This part hangs on a linear runner block behind a backgauge's beam and joins a finger to its motor drive; 400 a year, half for left and half for right fingers. Datum is the middle of the block's rear face, which is 48 mm high with M6 threads at 35 x 35 mm. The finger's base, 76 mm wide, rests 31 mm above it. The gearhead's axis lies 68 mm below: 60 mm square flange, 50 mm pilot, M5 threads on a 70 mm circle, and a pinion whose teeth start 17 mm in front of the flange and are 18 mm wide. They must mesh with a rack that lies 16 to 36 mm in front of the datum, with up to 1,000 N at 18 mm radius. A motor cover, a switch and a cable chain's bracket also need fixing.

The teeth fix where the gearhead sits: its flange must lie 1 mm behind the block's face. On the back of a 12 mm plate the pinion would overlap the rack by only 7 mm, so the flange sinks 11 mm into a pocket.

That would leave 1 mm of floor. Below the block the plate is therefore 14 mm thicker toward the beam, which gives 15 mm around the pilot bore. The thick part starts 26 mm below the datum, 2 mm clear of the block. Peak torque of 18 N m puts only about 130 N sideways on each M5 screw. The pilot takes the tooth force itself, but this acts 26 mm in front of the flange and so tilts the gearhead: 1,000 N along the rack gives 26 N m, and the 364 N that push the teeth apart give 9.5 N m. With the flange's edges as pivots, 55 mm from the far screws, the worst screw is pulled with about 320 N, still little for an M5.

A notch 76.2 mm wide and 5 mm deep in the top edge keeps the base square, and two M5 threads under it hold the base down.

It is milled from 6061 bar, 82 mm wide. Threads for switch, cover and chain bracket are made on both sides, so one piece fits either hand.

The part in build123d (millimetres):

```python
"""Drive plate. The rear plate of a driven finger: it carries gearhead, cover, chain bracket and switch, on either hand."""

import math
from collections import namedtuple
from build123d import *

EX, EY, EZ = Vector(1, 0, 0), Vector(0, 1, 0), Vector(0, 0, 1)
Thread = namedtuple("Thread", "pitch clear counterbore head key")
METRIC = {3: Thread(0.5, 3.4, 6.5, 5.5, 2.5), 4: Thread(0.7, 4.5, 8, 7, 3), 5: Thread(0.8, 5.5, 9, 8.5, 4),
          6: Thread(1, 6.6, 11, 10, 5), 8: Thread(1.25, 9, 14, 13, 6), 10: Thread(1.5, 11, 18, 16, 8),
          16: Thread(2, 17.5, 26, 24, 14)}
HEAD_SINK = 0.5
LEAD_IN = 0.5
SHEET = 2
CUTTER_R = 3.2  # milled inside corners
Guide = namedtuple("Guide", "w h pitch screw sink block_w height length steel across along gap thread")
R_GUIDE = Guide(23, 22, 60, 6, 9, 48, 40, 84, 58, 35, 35, 5.5, 8)
Z_GUIDE = R_GUIDE._replace(height=36, thread=6)
MODULE = 2
RACK_SIDE = 20
RACK_LINE = RACK_SIDE - MODULE
Pinion = namedtuple("Pinion", "teeth width hub_d hub_l bore key_w key_top screw")
Z_PINION = Pinion(18, 18, 28, 12, 14, 5, 9, 5)
Servo = namedtuple("Servo", "flange body length pilot circle shaft reach key_w key_top flange_t")
SERVO_60 = Servo(60, 60, 86, 50, 70, 14, 30, 5, 9, 7)
GEARHEAD_SINK = 11
BEAM_H = 100
Z_RAIL_UP, Z_RACK_UP = 24, -8  # the rail's middle, the rack's back
TRAY_DROP = 74
CHAIN_H = 35
CHAIN_R = 69
CHAIN_LOW = -BEAM_H / 2 - TRAY_DROP + SHEET + CHAIN_H / 2  # middle of the lower run
Switch = namedtuple("Switch", "name w length h screws sink screw_l")
Z_SENSOR = Switch("Z proximity switch", 20, 24, 30, (-4, 7), 6, 20)
Z_SWITCH_UP = -21
Finger = namedtuple("Finger", "kind base slide tongue")
DRIVEN = Finger("Driven", 76, 64, 36)
FINGER_UP = 77
BASE_T = 22
BASE_SCREWS = 17
LEG_W, LEG_T, LEG_NOTCH = 82, 12, 5  # the plates on the runner blocks
LEG_SEAT = FINGER_UP - BASE_T - Z_RAIL_UP
Z_MOTOR_DROP = Z_RAIL_UP - Z_RACK_UP + RACK_LINE + Z_PINION.teeth * MODULE / 2
LEG_DOWN = 26
DRIVE_LEG_DOWN = Z_MOTOR_DROP + 31
DRIVE_BOSS = 14  # toward the beam, in front of the sunk gearhead's flange
COVER_PLAY = 0.4
COVER_W = LEG_W + 2 * SHEET + COVER_PLAY
COVER_SCREWS, COVER_SIDE_SCREW_UP = 71, 49
CHAIN_BRACKET_SCREWS = (-13, 14)
UP = (Align.CENTER, Align.CENTER, Align.MIN)
DOWN = (Align.CENTER, Align.CENTER, Align.MAX)


def frame(origin, z=EZ, x=None):
    """The place at origin whose z axis, and x axis if given, point those ways."""
    return Plane(Vector(origin), x_dir=x, z_dir=z).location


def grid(a, b):
    return [(i * a / 2, j * b / 2) for i in (-1, 1) for j in (-1, 1)]


def ring(d, angles=(45, 135, 225, 315)):
    return [(d / 2 * math.cos(math.radians(a)), d / 2 * math.sin(math.radians(a))) for a in angles]


def level(points, z):
    return [(x, y, z) for x, y in points]


def slab(xs, ys, zs, mode=Mode.ADD):
    """A block between two x, two y and two z."""
    with Locations(tuple(sum(pair) / 2 for pair in (xs, ys, zs))):
        Box(*(abs(b - a) for a, b in (xs, ys, zs)), mode=mode)


def drill(points, out, d, depth, point=False):
    """Holes into the face that looks along out; a blind one ends in the drill's point."""
    with Locations(*[frame(p, out) for p in points]):
        Cylinder(d / 2, depth, align=DOWN, mode=Mode.SUBTRACT)
    if point:
        with Locations(*[frame(Vector(p) - out * depth, -out) for p in points]):
            Cone(d / 2, 0, d / 2 * math.tan(math.radians(20)), align=UP, mode=Mode.SUBTRACT)


def tap(points, out, size, depth, blind=True, pitch=None):
    """Tapped holes; a blind one is drilled three pitches deeper."""
    pitch = pitch or METRIC[size].pitch
    drill(points, out, size, depth)
    if blind:
        drill(points, out, round(size - pitch, 1), depth + 3 * pitch, point=True)


def counterbore(points, out, size, depth, sink=None):
    with Locations(*[frame(p, out) for p in points]):
        Cylinder(METRIC[size].clear / 2, depth, align=DOWN, mode=Mode.SUBTRACT)
        Cylinder(METRIC[size].counterbore / 2, sink or size + HEAD_SINK, align=DOWN, mode=Mode.SUBTRACT)


def seat(point, out, d, depth):
    """A bored seat, H7, with its lead-in."""
    drill([point], out, d, depth)
    with Locations(frame(point, -out)):
        Cone(d / 2 + LEAD_IN, d / 2, LEAD_IN, align=UP, mode=Mode.SUBTRACT)


def outline(corners, plane=Plane.XY):
    """A sketch through corners (x, y) or (x, y, radius)."""
    points = [c[:2] for c in corners]
    if sum(a[0] * b[1] - a[1] * b[0] for a, b in zip(points, points[1:] + points[:1])) < 0:
        points.reverse()
    with BuildSketch(plane) as sketch:
        Polygon(*points, align=None)
        for x, y, radius in (c for c in corners if len(c) == 3):
            fillet(sketch.vertices().sort_by_distance((x, y, 0))[0], radius)
    return sketch.sketch


CHAIN_UP = CHAIN_LOW + 2 * CHAIN_R - Z_RAIL_UP  # the chain's upper run above the rail


def block_plate(finger, down):
    """The plate on an HGL25CA block, notched for the finger's base. Origin: the middle of the block's face; y up."""
    notch = finger.base / 2 + 0.1
    with BuildPart() as plate:
        slab((-LEG_W / 2, LEG_W / 2), (-down, LEG_SEAT + LEG_NOTCH), (0, LEG_T))
        slab((-notch, notch), (LEG_SEAT, LEG_SEAT + LEG_NOTCH), (0, LEG_T), Mode.SUBTRACT)
        counterbore(level(grid(Z_GUIDE.along, Z_GUIDE.across), LEG_T), EZ, 6, LEG_T, LEG_T - Z_GUIDE.thread)
        tap([(s * BASE_SCREWS / 2, LEG_SEAT, LEG_T / 2) for s in (-1, 1)], EY, 5, 11)
    return plate.part


blank, floor, room = block_plate(DRIVEN, DRIVE_LEG_DOWN), LEG_T - GEARHEAD_SINK, SERVO_60.flange / 2 + 0.5
pocket = [(room, -DRIVE_LEG_DOWN), (room, room - Z_MOTOR_DROP, CUTTER_R), (-room, room - Z_MOTOR_DROP, CUTTER_R), (-room, -DRIVE_LEG_DOWN)]
with BuildPart() as plate:
    add(blank)
    slab((-LEG_W / 2, LEG_W / 2), (-DRIVE_LEG_DOWN, -LEG_DOWN), (-DRIVE_BOSS, 0))
    fillet(plate.edges().filter_by(Axis.Z).group_by(Axis.Y)[0], SHEET + 1)  # clear of the cover's bends
    extrude(outline(pocket, Plane.XY.offset(floor)), GEARHEAD_SINK, mode=Mode.SUBTRACT)
    seat((0, -Z_MOTOR_DROP, floor), EZ, SERVO_60.pilot, floor + DRIVE_BOSS)  # 60 gearhead flange
    counterbore([(x, y - Z_MOTOR_DROP, -DRIVE_BOSS) for x, y in ring(SERVO_60.circle)], -EZ, 5, floor + DRIVE_BOSS)
    tap([(x, y + CHAIN_UP, LEG_T) for x, y in grid(COVER_W + 2 * CHAIN_BRACKET_SCREWS[0], CHAIN_BRACKET_SCREWS[1])], EZ, 4, LEG_T, blind=False)
    tap([(s * COVER_SCREWS / 2, -DRIVE_LEG_DOWN, LEG_T / 2) for s in (-1, 1)], -EY, 4, 7.5)
    for s in (-1, 1):
        tap([(s * LEG_W / 2, Z_SWITCH_UP - Z_MOTOR_DROP + z, -DRIVE_BOSS / 2) for z in Z_SENSOR.screws], EX * s, 3, 7)
        tap([(s * LEG_W / 2, COVER_SIDE_SCREW_UP - Z_MOTOR_DROP, LEG_T / 2)], EX * s, 4, 7.5)

result = plate.part
```
